- Datum: a flat seat in the rim of a pocket compass case, 38 mm in diameter and 1 mm deep.
- The part keeps the compass glass on that seat and hides the glass's edge.
- Glass: 36.9 mm in diameter, 1 mm thick at the edge, the upper 0.5 mm bevelled at 45 degrees. It lies on the seat and must not be strained in fitting.
- Marks below the glass must be seen out to 15.4 mm radius.
- The shut lid is at least 2.2 mm above the seat here.
- A latch moves just outside the rim's bore, so nothing may spread beyond it.
- It must hold by itself and keep out pocket dust; non-magnetic.
- Yearly need: 20,000.

A thin ring with an undercut lip is lathe work, so I turn it from free-cutting brass tube and polish it. It is 38.08 mm outside, for a press fit of 0.04 mm a side, with a 0.15 mm lead-in at the foot. If the ring took all of that, the hoop stress would be 0.04 / 19 × 100 GPa, about 210 MPa.

The foot itself meets the seat, so the pressing load goes past the glass. Inside, the ring follows the glass's edge and bevel at 0.07 mm, which is filled with cement that is still soft at pressing.

The opening is 36 mm. That covers all but 0.05 mm of the bevel and leaves all the marks in sight. At 1.4 mm high the ring stays 0.8 mm below the lid, and its top edges are rounded 0.3 mm.

The part in CadQuery (millimetres):

```python
"""Bezel. Carries the glass, and is pressed down until its own foot meets the seat."""

from math import sqrt
import cadquery as cq

SEAT_R = 19
PRESS, LEAD = 0.04, 0.15  # interference a side, and lead-in at the foot
GLASS_R = 18.45
GLASS_T = 1
GLASS_BEVEL = 0.5
BEZEL_H, BEZEL_OPEN_R, BEZEL_ROUND = 1.4, 18, 0.3
CEMENT = 0.07  # between glass and bezel


outside, inside = SEAT_R + PRESS, GLASS_R + CEMENT
cone = GLASS_R + GLASS_T - GLASS_BEVEL + CEMENT * sqrt(2)
bezel = (
    cq.Workplane("XZ")
    .polyline([
        (inside, 0), (outside - LEAD, 0), (outside, LEAD), (outside, BEZEL_H), (BEZEL_OPEN_R, BEZEL_H),
        (BEZEL_OPEN_R, cone - BEZEL_OPEN_R), (inside, cone - inside),
    ])
    .close()
    .revolve(360, (0, 0, 0), (0, 1, 0))
    .faces(">Z").edges().fillet(BEZEL_ROUND)
)

result = bezel
```
